This is the moving table of a circuit board machine. Origin: table centre, x across, y to the rear.

- Below: two supports with top faces 340 x 24 mm, at y -103 and 73. Each has M8 screws from above at x ±160. Dowels of 5 mm stand 8 mm proud at (75, -103) and (-75, 73).
- Above: a removable 470 x 480 x 20 mm plate, with M6 screws at x ±75 and ±215, y -220 and 175.
- Through the plate: a tool rack at y 210, with M5 at x -138 and 153 and 5 mm dowels at x -220 and 70; a gauge with M4 at x 207, y 193 and 227.
- Underneath: a cable clip, M4 at (149.5, 190).
- With the plate off, fixtures are held by DIN 508 size 8 T-nuts.
- Load: 10 kg and a 100 N hand, anywhere; a stalled tool drive can press down with 2,100 N, up to 212 mm either side of the middle.
- It passes between columns 532 mm apart.
- 100 a year.

The table matches its plate at 470 x 480 mm, which leaves 31 mm to each column. I mill it from 6061-T6 plate, 26 mm thick, from both sides.

Six T-slots run front to back at 75 mm pitch, with an 8 mm neck and a 16 x 7 mm foot. They are 13 mm deep, so 13 mm of floor remains under a 6 mm lip. At that pitch every screw and dowel falls on solid metal between or outside the slots.

The floor under the outer slot is the weak section. The stalled tool acts 32.5 mm outside the slot's inner edge. Spread over 100 mm of length, that gives 68,250 / 2,817 = 24 MPa, a tenth of the yield strength, so stiffness and thread depth set the thickness.

The M8 heads sink 10 mm, below the surface, so the plate lies flat. The plate's M6 threads are 16 mm deep because it comes off for fixtures. Dowel holes underneath are reamed 9 mm deep for the pins, which stand 8 mm proud.

The model, in CadQuery:

```python
"""Table."""

import cadquery as cq

PITCH = {4: 0.7, 5: 0.8, 6: 1}
CLEAR = {8: 9}
COUNTERBORE = {8: 15}
LEAD_IN = 0.5  # chamfer at the mouth of each reamed or bored hole
DOWEL = 5
DOWEL_PRESS = 0.02
CLIP_ARM = 11
CHANNEL_W = 350
WAY_W = 292
SADDLE_W, SADDLE_L, SADDLE_Y = 340, 200, 290
BRIDGE_T = 24
BRIDGE_LEG = 20
TABLE_W, TABLE_L, TABLE_T, TABLE_Y = 470, 480, 26, 305
SLOTS, SLOT_PITCH, SLOT_NECK, SLOT_W, SLOT_H, SLOT_DEEP = 6, 75, 8, 16, 7, 13  # takes DIN 508 nuts of size 8
RACK_Y = 515
GAUGE_X = 207


def grid(xs, ys):
    return [(x, y) for x in xs for y in ys]


def pair(span, middle=0):
    return (middle - span / 2, middle + span / 2)


def turned(profile):
    """A solid of revolution through (diameter, place along the axis)."""
    points = [(d / 2, along) for d, along in profile]
    return cq.Workplane("XZ").polyline(points).close().revolve(360, (0, 0, 0), (0, 1, 0))


def tapped(m, depth):
    """The room of a blind tapped hole, with its drill point."""
    d, deep = round(m - PITCH[m] + 0.01, 1), depth + 3 * PITCH[m]
    return turned([(0, 0), (m, 0), (m, -depth), (d, -depth), (d, -deep), (0, -deep - 0.3 * d)])


def reamed(size, depth):
    """The room of a blind reamed hole, with its lead-in and drill point."""
    d, deep = round(size - 0.2, 1), depth + 1
    return turned(
        [
            (0, 0),
            (size + 2 * LEAD_IN, 0),
            (size, -LEAD_IN),
            (size, -depth),
            (d, -depth),
            (d, -deep),
            (0, -deep - 0.3 * d),
        ]
    )


def from_top(cutter, points):
    top = cq.Workplane("XY", origin=(0, 0, TABLE_T))
    return top.pushPoints(points).eachpoint(lambda place: cutter.val().moved(place))


def from_below(cutter, points):
    cutter = cutter.rotate((0, 0, 0), (1, 0, 0), 180)
    return cq.Workplane("XY").pushPoints(points).eachpoint(lambda place: cutter.val().moved(place))


bridge_ys = pair(SADDLE_L - BRIDGE_T, SADDLE_Y - TABLE_Y)
rack_y = RACK_Y - TABLE_Y
floor = TABLE_T - SLOT_DEEP

table = cq.Workplane("XY").box(TABLE_W, TABLE_L, TABLE_T, centered=(True, True, False)).edges("|Z").fillet(3)

# T-slots
slots = cq.Workplane("XY", origin=(0, 0, floor)).rarray(SLOT_PITCH, 1, SLOTS, 1)
table = table.cut(slots.box(SLOT_W, TABLE_L, SLOT_H, centered=(True, True, False)))
table = table.cut(slots.box(SLOT_NECK, TABLE_L, SLOT_DEEP, centered=(True, True, False)))

# Bridge bolts
table = (
    table.copyWorkplane(cq.Workplane("XY", origin=(0, 0, TABLE_T)))
    .pushPoints(grid(pair(SADDLE_W - BRIDGE_LEG), bridge_ys))
    .cboreHole(CLEAR[8], COUNTERBORE[8], 10)
)

# Top plate, rack and gauge
# The front screws stand 20 in from the edge, to leave a wall round their large washers
table = table.cut(from_top(tapped(6, 16), grid((-215, -75, 75, 215), (-220, 175))))
table = table.cut(from_top(tapped(5, 11), grid((-138, 153), [rack_y])))
table = table.cut(from_top(tapped(4, 11), grid([GAUGE_X], pair(34, rack_y))))
table = table.cut(from_top(reamed(DOWEL - DOWEL_PRESS, 9), grid((-220, 70), [rack_y])))

# Bridge dowels and clip, from below
table = table.cut(from_below(reamed(DOWEL, 9), [(SLOT_PITCH, bridge_ys[0]), (-SLOT_PITCH, bridge_ys[1])]))
table = table.cut(from_below(tapped(4, 8), [((WAY_W + CHANNEL_W) / 4 - CLIP_ARM, TABLE_L / 2 - 50)]))

result = table
```
